- Provides the screw thread and contact face on a battery pole. Each pole carries 50 A.
- Datum: the pole's top face, on its axis; z up.
- Pole: 28 mm across, with a blind bore of 18.25 mm down to z = -28 mm. It is zinc in the first, dry issue and lead in the next.
- A plastic sleeve covers the pole's head up to z = 3 mm and closes round this part.
- Cable lug: flat, with an 8.4 mm hole. It is clamped from above by an M8 screw tightened to 20 Nm, and must sit on metal only.
- The tightening torque has to pass into the pole without turning this part.
- Indoors, with some acid mist, -20 to 55 °C.
- Yearly need: 192,000.

At 20 Nm an M8 screw pulls about 20/(0.2 × 0.008) = 12.5 kN. Over 18 mm of thread, with half the cylinder as shear area, that is 12,500/(0.5 × π × 8 × 18) = 55 MPa. Lead would strip, while free-cutting brass holds it, conducts well and turns quickly from bar.

The insert is 18 mm across and 32 mm long. The pole's bore takes 28 mm of it, so the face stands 4 mm above the pole and 1 mm above the sleeve. The lug then presses on brass, not on plastic. Inside its chamfers the face has π/4 × (17² - 9²) = 163 mm², or 0.31 A/mm² at 50 A.

It is soldered into the bore, with 0.125 mm a side for the solder. The 20 Nm shears that joint at 2 × 20,000/(π × 18² × 26) = 1.5 MPa. A knurl on the soldered length, drawn plain, keys it as well; its crests stay within 18 mm across, so that it enters the bore. A 2 mm chamfer leads the lower end in. The tap drill goes 23 mm deep, 5 mm past the thread, which gives room for the tap's end and chips.

The part in CadQuery (millimetres):

```python
"""Pole insert. The origin is its middle, 12 mm below the pole's top face; z up."""

import cadquery as cq

INSERT_D, THREAD_D, INSERT_CHAMFER = 18, 8, 0.5  # pole face for a lug M8, tightened to 20 Nm
INSERT_L, INSERT_LEAD, THREAD_L, TAP_DRILL, DRILL_L = 32, 2, 18, 6.8, 23

# the knurl that keys it in the pole is drawn plain
result = (
    cq.Workplane("XY")
    .cylinder(INSERT_L, INSERT_D / 2)
    .edges("<Z")
    .chamfer(INSERT_LEAD)
    .edges(">Z")
    .chamfer(INSERT_CHAMFER)
    .faces(">Z")
    .workplane()
    .cskHole(THREAD_D, THREAD_D + 2 * INSERT_CHAMFER, 90, depth=THREAD_L)
    .faces(">Z")
    .workplane()
    .hole(TAP_DRILL, DRILL_L)
)
```
